Needed: the pin that joins a push rod to its rocker in a pallet truck's lift linkage. It passes 37 kN at full load and swings through about 30° at each lift.

The rod ends in an eye 40 wide with a greased, acetal-lined steel bush, 40 long, whose bore will suit your pin. The bush allows 70 MPa. The eye sits between two levers of the rocker, each 15 thick, with 41 between their inner faces. The levers are welded, so they may stand a little wide. They can be machined as you like.

Only the bush may wear, so the pin must not turn in the levers. It goes in from the outer side of the fork, and for repairs it has to come out on that side too, where only its end can be gripped. The place is low down, near wet and dusty floors. 600 a year.

Bending sets the diameter. Half the load acts at the middle of each lever, 28 from the centre, against the eye's pressure at 10: 18.5 kN x 18 mm = 333 N m. At 25 mm that is about 217 MPa, which 42CrMo4 bears well. The bush then sees 37,000 / (25 x 40) = 37 MPa.

The pin is turned, hardened between its ends where the bush runs, and ground to 24.96. Its ends stay soft.

It is 73 long, 1 more than the levers on each side, in case they come out wide. A 6 mm cross hole 8.5 from the leading end takes a slotted spring pin through the inner lever, which stops both turning and sliding. The other end has an M8 thread. A screw in it turns the hole into line and later pulls the pin out. Small chamfers lead both ends in.

The model, in FreeCAD:

```python
"""Eye pin."""

import math
import FreeCAD as App
import Part
from FreeCAD import Vector


def tan(a):
    return math.tan(math.radians(a))


PITCH = {3: 0.5, 4: 0.7, 5: 0.8, 6: 1, 8: 1.25, 10: 1.5, 12: 1.75, 14: 1.5, 16: 2}  # M14 is a fine thread, the others are coarse
RUN = 0.04
LEVER_T = 15
EYE_W = 40
PLAY = 0.5
LEVER_Y = EYE_W / 2 + PLAY  # from the fork's middle to a lever
EYE_BUSH = (25, 28, EYE_W)
END_PLAY, PIN_LEAD = 1, 0.7  # a pin stands out so far from welded and bent pieces, which may come out wide; the chamfer on its ends
SPRING_PIN = (6, 35)


def tap_drill(d):
    return round(d - PITCH[d] + 0.01, 1)


def tapped(d, start, way, depth):
    """A blind thread, with its drilled hole three pitches deeper."""
    core, deep = tap_drill(d), depth + 3 * PITCH[d]
    hole = spun([(0, 0), (d / 2, 0), (d / 2, depth), (core / 2, depth), (core / 2, deep), (0, deep + core / 2 / tan(59))])
    hole.Placement = App.Placement(start, App.Rotation(Vector(0, 0, 1), way))
    return hole


def spun(profile):
    """The solid that a profile of (radius, z) gives about z."""
    points = [Vector(r, 0, z) for r, z in profile]
    face = Part.Face(Part.makePolygon(points + points[:1]))
    return face.revolve(Vector(0, 0, 0), Vector(0, 0, 1), 360)


def pin_profile(d, end):
    """About its middle."""
    r = (d - RUN) / 2
    return [(0, -end), (r - PIN_LEAD, -end), (r, PIN_LEAD - end), (r, end - PIN_LEAD), (r - PIN_LEAD, end), (0, end)]


# diameter, half the grip, thickness of the piece that holds each end, diameter of its spring pin
d, half, held, lock = EYE_BUSH[0], LEVER_Y + LEVER_T, LEVER_T, SPRING_PIN[0]

pin = spun(pin_profile(d, half + END_PLAY))
pin = pin.cut(Part.makeCylinder(lock / 2, 2 * d, Vector(-d, 0, held / 2 - half), Vector(1, 0, 0)))
pin = pin.cut(tapped(8, Vector(0, 0, half + END_PLAY), Vector(0, 0, -1), 10))

result = pin
Part.show(result)
```
